- Closes a service opening in a round tower on a lake buoy. One technician takes it off from a boat, so keep it below 4 kg.
- Datum: tower axis and the middle of the opening.
- Tower shell: outside radius 290 mm; opening 80.6° by 477 mm, corners R56.5.
- Seat: spacer rings and gasket, outer face at radius 290.1 mm when closed.
- Frame threads: M6 at ±17°, ±208 mm and ±36°, ±115 mm. Sealing washers under the screw heads are 11 mm across.
- Two steel hooks are fixed inside at ±25°, from 195 to 176 mm below the middle.
- Number: 40 a year, two on each buoy. Rain, sun and spray.

A flat plate can't seal here, because over 80° the tower's surface bulges by 290 × (1 − cos 40°) = 68 mm. I roll the hatch to an inside radius of 290.1 mm, so it lies on the gasket all round.

It is S235 sheet of 1.9 mm, cut by laser with its eight holes before rolling. Mild steel lets the hooks be welded on. The mass is about 2.8 kg. The outline is 80° by 474 mm with R55 corners, 1.5 mm inside the shell's opening on every side.

The holes are 6.6 mm for M6. Under an 11 mm sealing washer the curve falls away by only 5.5²/(2 × 292) = 0.05 mm, so the washer's rubber lip seals without a flattened seat. Paint follows once the hooks are on.

The part in CadQuery (millimetres):

```python
"""Hatch."""

import math
import cadquery as cq

T_SHELL = 1.9
SPACER = (6.4, 10, 2)  # bore, outside, thickness: the screws clamp these rings, which leave a gasket squeezed by a third
CLEAR = {3: 3.4, 4: 4.5, 5: 5.5, 6: 6.6, 8: 9, 10: 11, 12: 12.3, 16: 16.3, 20: 20.3, 32: 32.3}  # clearance holes
TOWER_D = 580
TOWER_R = TOWER_D / 2
HATCH_H = 474
HATCH_ANGLE = 80
HATCH_CORNER = 55
HATCH_SCREWS = [(a * angle, z * height) for angle, height in ((17, 208), (36, 115)) for a in (-1, 1) for z in (-1, 1)]
SHELL_IN_R = TOWER_R - T_SHELL
HATCH_IN_R = SHELL_IN_R + SPACER[2]


def about_z(body, angle):
    """Turn a body about the tower's axis."""
    return body.rotate((0, 0, 0), (0, 0, 1), angle)


def rolled(inner_r, t, angle, height, corner):
    """A plate rolled about Z, centred on +X and on z = 0."""
    plate = (
        cq.Workplane("XZ")
        .center(inner_r + t / 2, 0)
        .rect(t, height)
        .revolve(angle, (-inner_r - t / 2, 0, 0), (-inner_r - t / 2, 1, 0))
    )
    plate = about_z(plate, -angle / 2)

    # the corners of one end
    top = height / 2
    mid = corner * math.sqrt(0.5)
    corners = (
        cq.Workplane("YZ")
        .moveTo(0, top - corner)
        .threePointArc((mid - corner, top - corner + mid), (-corner, top))
        .lineTo(-corner, top + corner)
        .lineTo(corner, top + corner)
        .lineTo(corner, top - corner)
        .close()
        .extrude(inner_r + 2 * t)
        .mirror("XY", union=True)
    )
    corners = about_z(corners, angle / 2)
    return plate.cut(corners).cut(corners.mirror("XZ"))


hatch = rolled(HATCH_IN_R, T_SHELL, HATCH_ANGLE, HATCH_H, HATCH_CORNER)
for a, z in HATCH_SCREWS:
    screw_hole = (
        cq.Workplane("YZ", origin=(HATCH_IN_R, 0, z))
        .circle(CLEAR[6] / 2)
        .extrude(2 * T_SHELL, both=True)
    )
    hatch = hatch.cut(about_z(screw_hole, a))

result = hatch
```
